- Sits against the inside of a 6.35 mm hull wall, behind a track's sliding idler, and gives the idler's bolts something to hold in.
- Datum: the idler's axis on the wall, y to the rear, z up.
- Four M16 bolts come through the wall at y -120 and +50, z ±72. They reach 20.6 mm beyond its inner face.
- A 70 mm cross tube, centred at y -35, z 0, is welded to the inner face and ties both sides of the hull together.
- The track pulls the idler forward with up to 23 kN, 161 mm outside the tension screw: 3.7 kN m, or about 11 kN on each rear bolt.
- The bolts are worked from outside with the load deck on, when no nut can be held inside.
- 40 a year.

With no access for nuts, the plate itself must be the nut. I make it 19.05 mm thick in S355, so each M16 thread is engaged over nearly 1.2 diameters and the 20.6 mm of bolt just comes through.

The blank is laser cut, the four holes are tapped M16, and the plate is welded to the wall. It measures 226 × 200 mm. Its corners have a 28 mm radius centred on the holes, so every bolt has the same 28 mm to the edge.

That outline is symmetrical about y -35, which puts the cross tube in the middle of the four bolts. The idler's moment then goes from the bolts through thick plate into the tube, and the 6.35 mm wall doesn't have to carry it in bending alone.

The model, in build123d:

```python
"""Idler doubler, drawn lying flat: x points to the rear, y up, and z from the plate's inner face to the wall; the idler's axis is at x = y = 0."""

import math
from build123d import *

T19 = 19.05
STUDS = [(y, z) for y in (-120, 50) for z in (-72, 72)]
UP = (0, 0, 1)
CUT = Mode.SUBTRACT


def at(point=(0, 0, 0), way=UP, across=None):
    """A place whose z axis points along way."""
    across = across or ((0, 1, 0) if abs(Vector(way).normalized().X) > 0.99 else (1, 0, 0))
    return Location(Plane(point, x_dir=across, z_dir=way))


def corner(before, point, after, size):
    """Start, middle and end of a rounded corner; a negative size gives a chamfer, which has no middle."""
    back, on = (before - point).normalized(), (after - point).normalized()
    if size < 0:
        return point - back * size, None, point - on * size
    half = math.radians(back.get_angle(on)) / 2
    reach = size / math.tan(half)
    return point + back * reach, point + (back + on).normalized() * (size / math.sin(half) - size), point + on * reach


def edges_through(points, sizes, closed):
    corners = [corner(points[k - 1], p, points[(k + 1) % len(points)], size) if size else (p, None, p) for k, (p, size) in enumerate(zip(points, sizes))]
    edges = []
    for k, (start, middle, end) in enumerate(corners):
        if middle is not None:
            edges.append(Edge.make_three_point_arc(start, middle, end))
        elif (end - start).length > 1e-6:
            edges.append(Edge.make_line(start, end))
        onward = corners[(k + 1) % len(corners)][0]
        if (closed or k + 1 < len(corners)) and (onward - end).length > 1e-6:
            edges.append(Edge.make_line(end, onward))
    return edges


def outline(points):
    """A face through (u, v) points; a third number rounds that corner, or chamfers it if negative."""
    return Face(Wire(edges_through([Vector(*p[:2]) for p in points], [p[2] if len(p) > 2 else 0 for p in points], True)))


def rectangle(u0, u1, v0, v1, radius=0):
    return [(u0, v0, radius), (u1, v0, radius), (u1, v1, radius), (u0, v1, radius)]


def prism(shapes, axis, start, end, mode=Mode.ADD):
    """Extrudes an outline, or several, along an axis; they are drawn in (y, z), (x, z) or (x, y)."""
    several = isinstance(shapes, list) and not isinstance(shapes[0], tuple)
    plane = {"x": Plane.YZ.offset(start), "y": Plane.XZ.offset(-start), "z": Plane.XY.offset(start)}[axis]
    faces = [plane * (shape if isinstance(shape, Face) else outline(shape)) for shape in (shapes if several else [shapes])]
    way = Vector(*(float(axis == name) for name in "xyz")) * math.copysign(1, end - start)
    extrude(faces, amount=abs(end - start), dir=way, mode=mode)


def rods(diameter, points, way, length, mode=Mode.ADD):
    with Locations(*[at(p, way) for p in points]):
        Cylinder(diameter / 2, length, align=(Align.CENTER, Align.CENTER, Align.MIN), mode=mode)


def holes(diameter, points, way, depth):
    rods(diameter, points, way, depth, CUT)


def on(z, points):
    return [(p[0], p[1], z) for p in points]


(y0, z0), (y1, z1) = STUDS[0], STUDS[-1]
with BuildPart() as part:
    prism(rectangle(y0 - 28, y1 + 28, z0 - 28, z1 + 28, 28), "z", 0, T19)
    holes(16, on(0, STUDS), UP, T19)

result = part.part
```
